The nose of an outdoor camera dolly needs a cover that keeps hands and rain off what lies beneath but lets warm air out. Measure x from the chassis middle, with the nose at minus x, and z from the ground. The cover runs from x −355 to −242, and its plan follows the lower nose panels: 150 either side of the centreline at the back, narrowing forward at 40° a side. Those panels end at z 247.5. A belt housing passes under its front edge with its top at z 274. A separate back panel, 2 thick and 278 wide, stands at x −244 to −242 up to z 360; it is to be joined to the cover and carries the fixing screws. One aerial lead leaves forward at z 300 through a grommet for a 10 mm hole. Twelve are needed a year.

Nothing loads this cover but a hand, so it is one piece of 2 mm 5052-H32, laser-cut and bent. The alloy takes the 2 mm inside radius, welds to the back panel and is then painted.

The top lies on the back panel at z 360. Both slanting sides come down to z 250, just above the nose panels. The front wall stops at z 276, which clears the belt housing by 2 mm. The bends stop short of the corners, so the flanges fold without meeting.

Warm air leaves through the top by twelve 22 mm holes in staggered rows, with about 13 mm of metal between them, and six 9 mm holes along the back edge. The large holes let in some rain and would admit a finger, so what moves below needs guards of its own. The lead's 10 mm hole is in the front wall.

The part in FreeCAD (millimetres):

```python
"""Hood."""

import math
import FreeCAD as App
import Part
from FreeCAD import Vector

X, Z = Vector(1, 0, 0), Vector(0, 0, 1)
WALL_Y = 140
WALL_T = 8
DECK_Z = 248
SHEET_T = 2
WALL_OUT = WALL_Y + WALL_T
HOOD_X, HOOD_Z, HOOD_ANGLE, HOOD_HALF, HOOD_WAY_Z = (-355, -242), 360, 40, WALL_OUT + SHEET_T, 300
VENT_D, EDGE_VENT_D, VENT_PITCH = 22, 9, (30, 36)


def flange(a, b, thickness, depth, z=0):
    """A square bend down, inner radius one thickness, on the edge a to b of a sheet whose underside is at z. The sheet lies to the left of a to b.
    depth: the flange's height from the end of the bend."""
    run = b - a
    out = run.cross(Z).normalize()
    centre = a + Z * (z - thickness)

    def point(u, w):
        return centre + out * u + Z * w

    inner, outer = thickness, 2 * thickness
    c = math.cos(math.radians(45))
    profile = Part.Wire([
        Part.LineSegment(point(0, inner), point(0, outer)).toShape(),
        Part.Arc(point(0, outer), point(outer * c, outer * c), point(outer, 0)).toShape(),
        Part.LineSegment(point(outer, 0), point(outer, -depth)).toShape(),
        Part.LineSegment(point(outer, -depth), point(inner, -depth)).toShape(),
        Part.LineSegment(point(inner, -depth), point(inner, 0)).toShape(),
        Part.Arc(point(inner, 0), point(inner * c, inner * c), point(0, inner)).toShape(),
    ])
    return Part.Face(profile).extrude(run)


def vents(x0, rows, half_width):
    """Staggered rows of cooling holes; half_width(x) bounds each row."""
    spots = [(x0 + i * VENT_PITCH[0], (k + i % 2 / 2) * VENT_PITCH[1]) for i in range(rows) for k in range(-5, 5)]
    return [(x, y) for x, y in spots if abs(y) <= half_width(x)]


def hood_half(x):
    """Half the width of the tapered nose, outside."""
    return HOOD_HALF - (HOOD_X[1] - x) * math.tan(math.radians(HOOD_ANGLE))


def make_hood():
    """The tall perforated nose cover."""
    t, (front, back) = SHEET_T, HOOD_X
    inset = 2 * t / math.cos(math.radians(HOOD_ANGLE))
    x0, x1 = front + 2 * t, back
    y0, y1 = hood_half(x0) - inset, hood_half(x1) - inset
    drop = HOOD_Z - DECK_Z - 2 * t

    corners = [(x0, -y0), (x1, -y1), (x1, y1), (x0, y0), (x0, -y0)]
    sheet = Part.Face(Part.makePolygon([Vector(x, y, HOOD_Z) for x, y in corners])).extrude(Z * t)

    flanges = []
    for a, b in ((Vector(x0, -y0), Vector(x1, -y1)), (Vector(x1, y1), Vector(x0, y0))):
        run = (b - a).normalize() * 0.5
        start, end = (1, 10) if a.x < b.x else (10, 1)
        flanges.append(flange(a + run * start, b - run * end, t, drop, z=HOOD_Z))
    flanges.append(flange(Vector(x0, y0 - 0.5), Vector(x0, 0.5 - y0), t, drop - 26, z=HOOD_Z))
    hood = sheet.multiFuse(flanges).removeSplitter()

    holes = [Part.makeCylinder(VENT_D / 2, t, Vector(x, y, HOOD_Z))
             for x, y in vents(front + 26, 3, lambda x: hood_half(x) - 30)]
    holes += [Part.makeCylinder(EDGE_VENT_D / 2, t, Vector(back - 9, (k + 0.5) * VENT_PITCH[1], HOOD_Z))
              for k in range(-3, 3)]
    holes.append(Part.makeCylinder(10 / 2, t, Vector(front, 0, HOOD_WAY_Z), X))
    return hood.cut(holes).removeSplitter()


result = make_hood()
Part.show(result)
```
